A toy robot's hand rolls about its forearm. One part must carry the turn from gearmotor to hand, and give way if a child twists the hand or drives it into its stop.

Distances run along the roll axis from the gearmotor's rear face.
- Shaft: a 4.2 mm square with its corners on 5.0 mm diameter, 5 mm long.
- The motor lies beside the axis, 11.6 mm from it, as far as 28 mm. Its holder comes to 10.5 mm over the first 6 mm.
- A rib of the forearm comes to 7.5 mm from the axis, between 0.3 and 1.6 mm.
- The hand's bulkhead begins at 40.2 mm. It has a 19 mm bore with eight V notches, 0.7 mm deep with 42° flanks, which end at 42.7 mm.
- Two 0.9 mm wires pass through the bulkhead beside the bore, 11.5 mm or more from the axis, and must stay free.
- Slip is wanted at about 0.28 N m, in both directions and repeatedly.
- Bending is carried elsewhere, so this part sees torque only.
- 20,000 a year.

At the shaft the forearm's rib leaves only 7.5 mm beside the axis, too little for the cup's 9.2 mm radius, so the part starts as a slim stem and opens into a cup near the motor's end. The stem is 8 mm across at the shaft and hollow, which keeps its wall near 1.5 mm. Its square socket is 0.04 mm under the shaft's size, so it pushes on without play.

The cup is 18.7 mm across at its mouth and 12.5 mm deep. Eight slits divide its 1.1 mm wall into eight springs, and each carries one ridge that fits a notch. At overload the 42° flanks push the springs inwards and the hand clicks round. The same flank on both sides makes both directions alike. Acetal suits this because it springs back after many clicks and slides well.

The cup is narrower than the bulkhead's bore, so the wires pass outside it. It ends 0.5 mm short of the notches' floor, which keeps it from creeping off the shaft. The slip torque depends on the springs' true stiffness and is to be tested.

The part in build123d (millimetres):

```python
"""Wrist clutch. A stem on the gearmotor's stub, and a slit cup whose eight ridges lie in notches of the hand's bulkhead. The wires pass outside it.
z = 0 is the stem's end, 0.3 mm from the gearmotor's rear face. WRIST_DRIVE_X and WRIST_NOTCH_TO count from the elbow, which puts that face at 50."""

import math
from build123d import *

DRAFT = 0.8
WRIST_DRIVE_X = 30
WRIST_BORE = 9.5
WRIST_NOTCH_TO = 92.7
WRIST_NOTCHES = 8
WRIST_LIFT = 0.7
WRIST_FLANK = 42
BOX_L = 20
STUB_D, STUB_SQUARE, STUB = 5.2, 4.2, 5
ADD, CUT, KEEP = Mode.ADD, Mode.SUBTRACT, Mode.INTERSECT
UP = (Align.CENTER, Align.CENTER, Align.MIN)


def outline(points, inset=0):
    with BuildSketch() as sketch:
        Polygon(*(points if sum(a[0] * b[1] - a[1] * b[0] for a, b in zip(points, [*points[1:], points[0]])) > 0 else points[::-1]), align=None)
        if inset:
            offset(amount=-inset, kind=Kind.INTERSECTION)
    return sketch.sketch


def oblong(x0, x1, y0, y1, radius=0):
    with BuildSketch() as sketch:
        with Locations(((x0 + x1) / 2, (y0 + y1) / 2)):
            RectangleRounded(abs(x1 - x0), abs(y1 - y0), radius) if radius else Rectangle(abs(x1 - x0), abs(y1 - y0))
    return sketch.sketch


def square_drive(flats, d, play=0):
    """A square that is cut from a shaft of that diameter."""
    with BuildSketch() as sketch:
        Rectangle(flats + play, flats + play)
        Circle((d - 0.2 + play) / 2, mode=KEEP)
    return sketch.sketch


def vee(point, depth, flank):
    """A detent or its notch, with its point on the x axis. It widens so deep along x, and its flanks rise at that angle."""
    half = abs(depth) / math.tan(math.radians(flank))
    return outline([(point, -0.1), (point + depth, -half - 0.1), (point + depth, half + 0.1), (point, 0.1)])


def straight(sketch, start, end, mode=ADD):
    extrude(Pos(0, 0, start) * sketch, amount=abs(end - start), dir=(0, 0, math.copysign(1, end - start)), mode=mode)


def tapered(sketch, start, end, draft=DRAFT):
    """A prism that has the sketch's size at start and narrows towards end."""
    face = sketch.faces()[0]
    prism = Solid.extrude_taper(face if face.normal_at().Z > 0 else -face, (0, 0, abs(end - start)), draft)
    return (prism if end > start else prism.mirror(Plane.XY)).moved(Location((0, 0, start)))


def lean(depth, draft=DRAFT):
    return abs(depth) * math.tan(math.radians(draft))


def post(places, d, root, tip, mode=ADD, draft=0.6):
    """Round bosses or recesses of diameter d at the tip, which widen towards the root."""
    radii = (d / 2 + lean(tip - root, draft), d / 2)
    with Locations(*[(x, y, min(root, tip)) for x, y in places]):
        Cone(*(radii if tip > root else radii[::-1]), abs(tip - root), align=UP, mode=mode)


def lead_in(places, d, mouth, way, size=0.3):
    """A 45 degree chamfer at the mouth of holes that run the way +1 or -1."""
    post(places, d - 0.1, mouth, mouth + way * (size + 0.05), CUT, 45)


ORIGIN = [(0, 0)]
CLUTCH_FROM = WRIST_DRIVE_X + BOX_L + 0.3
CLUTCH_L, CLUTCH_STEM = WRIST_NOTCH_TO - 0.5 - CLUTCH_FROM, 8
CUP_R, CUP_L, CUP_FLOOR, CUP_WALL, CUP_SLIT, RIDGE_L = WRIST_BORE - 0.15, 12.5, 2.4, 1.1, 0.8, 2.6


def cup_slits():
    slit = tapered(oblong(CUP_R - 3, CUP_R + 1, -CUP_SLIT / 2, CUP_SLIT / 2), CLUTCH_L, CLUTCH_L - CUP_L, 0.55)
    return [slit.rotate(Axis.Z, (k + 0.5) * 360 / WRIST_NOTCHES) for k in range(WRIST_NOTCHES)]


floor, taper = CLUTCH_L - CUP_L, lean(CUP_L, 0.6)
with BuildPart() as clutch:
    post(ORIGIN, 2 * (CUP_R - taper), CLUTCH_L, floor - CUP_FLOOR, draft=0.55)
    with BuildSketch() as ridges:
        with PolarLocations(0, WRIST_NOTCHES):
            add(vee(WRIST_BORE + WRIST_LIFT, -WRIST_LIFT - 0.6, WRIST_FLANK))
    straight(ridges.sketch, CLUTCH_L - RIDGE_L, CLUTCH_L)
    post(ORIGIN, 2 * (CUP_R - CUP_WALL - taper), CLUTCH_L, floor, CUT)
    add(cup_slits(), mode=CUT)
    post(ORIGIN, CLUTCH_STEM, floor - CUP_FLOOR, 0)
    post(ORIGIN, STUB_D - 0.1, floor, STUB, CUT)
    straight(square_drive(STUB_SQUARE, STUB_D, -0.04), 0, STUB, CUT)
    lead_in(ORIGIN, STUB_SQUARE, 0, 1, 0.6)

result = clutch.part
```
